- Inside a machine column, separates a moving energy chain from fixed cables that run beside a square upright tube.
- Tube: stainless, 60 × 60 mm, 8 mm corner radii. Datum: its front left edge, at its lower end.
- The chain's near side runs 23 mm to the left of the tube. Cables up to 12 mm thick lie between chain and tube.
- A plate travels up and down behind; its front face is 89 mm behind the tube's front face.
- The chain's fixed bracket starts 400 mm up. With the plate at its lowest, the chain's bend hangs down to 36 mm. Below 30 mm the cables must be free to branch off.
- Load: the chain's light rubbing only. Warm, with some fat vapour.
- 200 a year, never removed.

The chain needs a smooth wall and the cables need a lane, so the guide is an L of 1.5 mm stainless 304, cut by laser and bent once. It is welded to the tube, since it never comes off.

Its short leg lies flat on the tube's front and ends at the tube's middle, which leaves flat contact beyond the corner radius. The long leg runs back 21 mm to the left of the tube. That keeps 2 mm to the chain, and a lane of 19.5 mm for the 12 mm cable.

The long leg stops 6 mm short of the travelling plate. In height the guide runs from 30 to 390 mm, and above it 10 mm remain to the chain's bracket.

Its lower end follows from the chain's bend, which hangs down to 36 mm: if the guide ended at 85 mm, over 49 mm nothing would keep the bend off the cables. At 30 mm it reaches 6 mm below the bend, and under it the cables can branch off.

Two leads cross the long leg's line too high: the column fan's at 55 mm, and the 9.5 mm signal trunk, which lies wholly in the lane only from about 60 mm. The wiring's designer is asked to take both across below 30 mm.

CAD program (CadQuery, mm):

```python
"""Chain guide. The chain runs along its outside; the column's fixed leads lie between it and the tube, here called the spine.
The tube's front left edge, at its lower end, is at (-364, -301, 185); x points right, y back and z up."""

import cadquery as cq

BEAM_X = (-266, -186)
CARRIAGE_20 = (30, 4.6, 44, 77.5, 50.5, 36, 32, 5)
SEAT_DEEP = 1
FEED_SEAT_X = BEAM_X[0] + SEAT_DEEP
SHELL_T = 1.5
FOOT_PLATE_X = (FEED_SEAT_X - CARRIAGE_20[0] - 9, FEED_SEAT_X - CARRIAGE_20[0])
SPINE = 60
SPINE_BACK_Y = -241
SPINE_X = FOOT_PLATE_X[0] - SPINE / 2
SPINE_FRONT_Y = SPINE_BACK_Y - SPINE
CHAIN_GUIDE_X, CHAIN_GUIDE_BACK, CHAIN_GUIDE_Z = -385, -218, (215, 575)  # it reaches 6 below the chain's lowest bend

front = SPINE_FRONT_Y - SHELL_T
r = SHELL_T  # inner radius of the bend
inner_corner = (CHAIN_GUIDE_X + SHELL_T, front + SHELL_T)

guide = (
    cq.Workplane("XY", origin=(0, 0, CHAIN_GUIDE_Z[0]))
    .polyline([
        (CHAIN_GUIDE_X, CHAIN_GUIDE_BACK),
        (CHAIN_GUIDE_X, front),
        (SPINE_X, front),
        (SPINE_X, front + SHELL_T),
        inner_corner,
        (CHAIN_GUIDE_X + SHELL_T, CHAIN_GUIDE_BACK),
    ])
    .close()
    .extrude(CHAIN_GUIDE_Z[1] - CHAIN_GUIDE_Z[0])
    .edges(cq.selectors.NearestToPointSelector((*inner_corner, sum(CHAIN_GUIDE_Z) / 2)))
    .fillet(r)
    .edges("|Z and <X and <Y")
    .fillet(r + SHELL_T)
)

result = guide
```
